Under each end of a dining table's frame, one part joins two legs to two side rails. The rails are steel tubes 20 mm wide with 3 mm corner radii, centred 250 mm either side of the part's middle, and they sit on its top face. Taking x along the table and y across it from that middle, each leg bolts on from below with four M8 screws at x = ±45 and y = 165 and 225 mm, mirrored for the other leg. Two small brackets stand on top, each held by M6 screws at x = ±35, y = ±124 mm. With someone on a corner of the table, one rubber-shod foot carries about 1,250 N and the other 220 N, both 124 mm outside their rail's centre. Mass matters. Indoors; 1,200 a year.

One flat plate does the whole job: S235, 8 mm thick, 120 × 514 mm, laser-cut and welded under the rails. At 8 mm an M8 thread is as long as its diameter, so no nuts are needed above. The plate ends where the rails' corner radii begin. Holes are drilled and tapped after welding, then masked for powder coat.

Three windows with 12 mm corners save about 1.65 kg: one of 80 × 220 mm in the middle and one of 60 × 76 mm between each leg's bolts. They leave a full-width land for the bracket screws.

A weak spot is the pair of 20 mm strips beside the middle window. If the feet slid freely, the corner load would put about 116 Nm on their 427 mm³, or 270 MPa, which is over yield. The feet's grip and the rails' stiffness in twist must take a share, so this needs a load test.

The part in FreeCAD (millimetres):

```python
"""Leg bearer."""

import FreeCAD as App
import Part
from FreeCAD import Vector

PAD_T = 6
TUBE = 20
CORNER = 3
FRAME_W = 520
RAIL_Y = (FRAME_W - TUBE) / 2
BEARER_L, BEARER_W, BEARER_T = FRAME_W - 2 * CORNER, 120, 8  # welded under both walls of each rail
WINDOWS = [(0, 80, 220), (190, 60, 76), (-190, 60, 76)]  # y, width and length of the bearer's cut-outs
LEG_X = 550
HEAD_Y = 195
BOLTS = (90, 60)
SLIDE_T = 19.5  # the sizes from here to STOPPER_SCREW_IN place the brackets and their screws
RIVET_HEAD = 1
SHIM = 1
SLIDE_Y = RAIL_Y - TUBE / 2 - RIVET_HEAD
CARRIAGE_W = 2 * (SLIDE_Y - SLIDE_T - SHIM - RIVET_HEAD)
ARM_Y = (CARRIAGE_W - TUBE) / 2
BOSS_OUT = 7
LINK_W = 18
LINK_T = 8
SHOULDER = 10
BUSH_FLANGE, THRUST_T = 1, 0.5
END_PLAY = (SHOULDER - LINK_T - BUSH_FLANGE - THRUST_T) / 2
LINK_OFF = END_PLAY + BUSH_FLANGE + LINK_T / 2
PIVOT_Y = ARM_Y - TUBE / 2 - BOSS_OUT
LIFT_W = 32
LIFT_X = 467
LIFT_Y = PIVOT_Y - 2 * LINK_OFF
ROLLER_D = 20
BUFFER_PLAY = 0.2
BRIDGE_X = LIFT_X + LINK_W / 2
STOPPER_X, STOPPER_Y = BRIDGE_X + ROLLER_D / 2 + BUFFER_PLAY + PAD_T, LIFT_Y - LIFT_W - 4
STOPPER_SCREW_IN = 20
STOPPER_SCREWS = [LEG_X + x - STOPPER_X for x in (-35, 35)]
BOLT_GRID = [(x * BOLTS[0] / 2, y * BOLTS[1] / 2) for x in (1, -1) for y in (1, -1)]
BEARER_HOLES = [(x, side * HEAD_Y + y) for side in (1, -1) for x, y in BOLT_GRID]
STOPPER_HOLES = [(STOPPER_X + x - LEG_X, side * (STOPPER_Y - STOPPER_SCREW_IN)) for side in (1, -1) for x in STOPPER_SCREWS]


def rounded_block(y, w, length, radius):
    block = Part.makeBox(w, length, BEARER_T, Vector(-w / 2, y - length / 2, 0))
    uprights = [e for e in block.Edges if e.BoundBox.ZLength > BEARER_T / 2]
    return block.makeFillet(radius, uprights)


bearer = rounded_block(0, BEARER_W, BEARER_L, 4)
cutters = [rounded_block(y, w, length, 12) for y, w, length in WINDOWS]
cutters += [Part.makeCylinder(8 / 2, BEARER_T + 2, Vector(x, y, -1)) for x, y in BEARER_HOLES]  # M8
cutters += [Part.makeCylinder(6 / 2, BEARER_T + 2, Vector(x, y, -1)) for x, y in STOPPER_HOLES]  # M6
for cutter in cutters:
    bearer = bearer.cut(cutter)

result = bearer
Part.show(result)
```
